A pusher motor is bolted to the plywood rear wall of a drone's fuselage. Nobody can reach inside once the fuselage is closed, and the motor must still come off with a key from behind. So the M5 bolts need fixed threads on the wall's inner face.

There are four bolts, at 42 to each side of the thrust axis and 25 above and below it. The wall is 6 thick with 5.4 holes. The bolts are 20 long and also pass a 6 mm mount and a 1 mm washer. Between the left and right pairs, motor leads need the middle of the wall, so keep at least 30 from the axis. Air passes through slots that start 65 below the axis and reach 45 to each side; keep these open too. Each bolt is tightened to 1.5 kN. The motor's 4.7 N m adds only some 24 N of shear per bolt. We build 150 aircraft a year.

Plywood crushes easily, so the clamping force has to be spread. A washer on each bolt would press with 27 MPa. I join the upper and lower bolt of each side with one plate, 63 × 13 with round ends, which brings it down to about 4 MPa. A plate held by two bolts also can't turn while they are driven, and glue keeps it in place when both are out.

After wall, mount and washer, 7 mm of bolt is left. A 6 mm plate uses that fully, with 1 mm showing. Six millimetres of M5 thread in 6061-T6 hold several times 1.5 kN, and don't strip with repeated use as nylon would.

The outline is cut from sheet on the laser, and the two holes, 50 apart, are drilled and tapped in a jig. The inner edge lies 35.5 from the axis, clear of the leads. The lower end lies 31.5 below the axis, 33.5 above the air slots.

The model, in build123d:

```python
"""Nut plate. Bonded inside the firewall, and tapped M5 for two of the mount's bolts.
The origin is the plate's middle, 42 to the side of the thrust axis; y runs upright along the plate, z through its thickness."""

from build123d import *

MOUNT_BOLTS, NUT_PLATE = (42, 25), (13, 6)  # the lugs' holes, which a key reaches from behind, past the motor; width and thickness of the tapped plates inside the firewall


def flat(sketch, thick):
    """A piece cut from sheet, centred on its own XY plane."""
    with BuildPart() as plate:
        extrude(Pos(0, 0, -thick / 2) * sketch, thick, dir=(0, 0, 1))
    return plate.part


wide, thick = NUT_PLATE
with BuildSketch() as plate:
    SlotCenterToCenter(2 * MOUNT_BOLTS[1], wide, rotation=90)
    with GridLocations(0, 2 * MOUNT_BOLTS[1], 1, 2):
        Circle(2.5, mode=Mode.SUBTRACT)

result = flat(plate.sketch, thick)
```
